Users turn this hand knob clockwise, seen from above, up to seven turns to press a heated plate on samples, and it must slip with a click at about 340 N mm when tightened, yet always be able to free the screw again. It sits on a brass nut whose round head is 44 mm across and 12 mm high. Halfway up the head, two opposed 5 mm balls are pushed outward by springs of about 5 N and can retreat 1.5 mm, where the springs push with about 9 N. A ring 50 mm across and 2 mm thick is joined underneath afterwards and holds the knob on, with its top 0.2 mm below the head. A 3 mm pin on the axis rises through the top to show the plate's height. Below lies a cover with a 25 mm hole that should not be seen. Round the hole the cover has a shallow seat for the knob, 79.6 mm wide, with its floor 4 mm below the head. Hands may be gloved. Yearly number: 1,500.

The knob is handle and half of a clutch at once, so its material must slide well on steel balls. Acetal does, and moulding forms the clutch profile at no extra cost.

Inside, a 44.6 mm bore runs on the nut's head. Twelve flutes catch the two balls, one click every 30 degrees. In tightening, the balls climb a flank inclined at 42 degrees and slip. The other flank is steeper and passes more torque, so a tightened screw can always be undone.

Outside, the grip is 51 mm across. At that radius the click takes 340 / 25.5 = 13 N, easy with gloves. Twelve ribs, 1 mm proud, stand exactly behind the flutes. There the wall would be only 1.8 mm; the ribs bring it back to nearly 2.8 mm.

A brim 78 mm wide hides the cover's hole and clears the seat by 0.8 mm all round and 0.6 mm below. A recess of 50.2 mm underneath takes the retaining ring, and a 4 mm hole in the top lets the pin through, with 0.5 mm each side. A 3.3 mm hole would be too tight: it would leave 0.15 mm each side of the pin, as the ring does round the nut's neck, but the bore leaves 0.3 mm round the head, so a sideways push on the knob would bear on the pin before the head. With 4 mm the nut takes the push, through ring and bore.

The model, in CadQuery:

```python
"""Knob, upright on its axis. Heights count from the table under the instrument, with the lid shut: the nut's head spans z = 234 to 246."""

import math
import cadquery as cq


def tan(a): return math.tan(math.radians(a))


DRAFT = 0.6
COVE = 1.2
HEAD_D = 44
HEAD_Z = (234, 246)
KNOB_Z = 230.6
KNOB_TOP = 254.5
KNOB_D = 51
KNOB_BRIM = 78
KNOB_RIBS = 12
BALL_D = 5
DETENT = 1.3
RAMP = 42
BALL_R = HEAD_D / 2 + 0.3 + DETENT - BALL_D / 2


def slab(w, l, r, z0, z1, draft=DRAFT, at=(0, 0)):
    """A rounded block, w x l at z0 and wider by its draft at z1."""
    more = abs(z1 - z0) * tan(draft)
    start = cq.Sketch().rect(w, l).vertices().fillet(r)
    end = cq.Sketch().rect(w + 2 * more, l + 2 * more).vertices().fillet(r + more)
    return (
        cq.Workplane("XY", origin=(*at, z0))
        .placeSketch(start, end.moved(cq.Location(cq.Vector(0, 0, z1 - z0))))
        .loft(ruled=True)
    )


PIN_D = 3
PIN_GAP = 0.5  # each side; more than the bore's, so that the nut takes a sideways push and not the pin
RING_D, RING_T, FLUTE_R = 50, 2, BALL_D / 2 + 0.18
RING_Z = HEAD_Z[0] - 0.2 - RING_T

r, bore, brim, seat = KNOB_D / 2, HEAD_D / 2 + 0.3, KNOB_BRIM / 2, RING_Z + RING_T

outside = [(PIN_D / 2 + PIN_GAP, KNOB_TOP), (r - 0.3, KNOB_TOP - 1), (r, KNOB_Z + 7), (brim, KNOB_Z + 3.2), (brim + 0.05, KNOB_Z)]
inside = [(brim - 2.2, KNOB_Z), (brim - 2.4, KNOB_Z + 1), (RING_D / 2 + 2.2, KNOB_Z + 3.6), (RING_D / 2 + 2, RING_Z + 0.6), (RING_D / 2 + 0.1, RING_Z + 0.6), (RING_D / 2 + 0.1, seat), (bore + 0.07, seat), (bore - 0.12, KNOB_TOP - 3.6), (8.6, KNOB_TOP - 2.9),
          (8.5, HEAD_Z[1]), (6.8, HEAD_Z[1]), (6.7, KNOB_TOP - 2.9), (3.6, KNOB_TOP - 2.9), (3.5, HEAD_Z[1] + 0.5), (PIN_D / 2 + PIN_GAP, HEAD_Z[1] + 0.5)]
half = cq.Sketch().polygon([*outside, *inside, outside[0]])
rounds = [(outside[k], radius) for k, radius in ((1, 2.5), (2, 3), (3, 1.5))]
rounds += [(inside[k], COVE) for k in (2, 7, 8, 11, 12)]
for corner, radius in rounds:
    half = half.reset().vertices(cq.selectors.NearestToPointSelector((*corner, 0))).fillet(radius)
half.reset()

knob = cq.Workplane("XZ").placeSketch(half).revolve(360, (0, 0, 0), (0, 1, 0))

rib = (
    slab(3, 4.4, 1, KNOB_Z + 6, KNOB_TOP - 5, -1.5, (r - 0.5, 0))
    .faces(">Z").edges().fillet(0.6)
)

# the ball climbs its ramp in tightening; its steep side holds twice as much in loosening
flute = (
    cq.Workplane("XY", origin=(BALL_R - 0.1, 0, seat - 0.5))
    .transformed(rotate=(0, 0, RAMP))
    .moveTo(FLUTE_R, 0)
    .lineTo(FLUTE_R, 3)
    .lineTo(0, 3)
    .lineTo(0, FLUTE_R)
    .threePointArc((-FLUTE_R * math.sqrt(0.5), -FLUTE_R * math.sqrt(0.5)), (FLUTE_R, 0))
    .close()
    .extrude(KNOB_TOP - 4 - seat, taper=DRAFT)
)

for k in range(KNOB_RIBS):
    angle = k * 360 / KNOB_RIBS
    knob = knob.union(rib.rotate((0, 0, 0), (0, 0, 1), angle))
    knob = knob.cut(flute.rotate((0, 0, 0), (0, 0, 1), angle))

result = knob
```
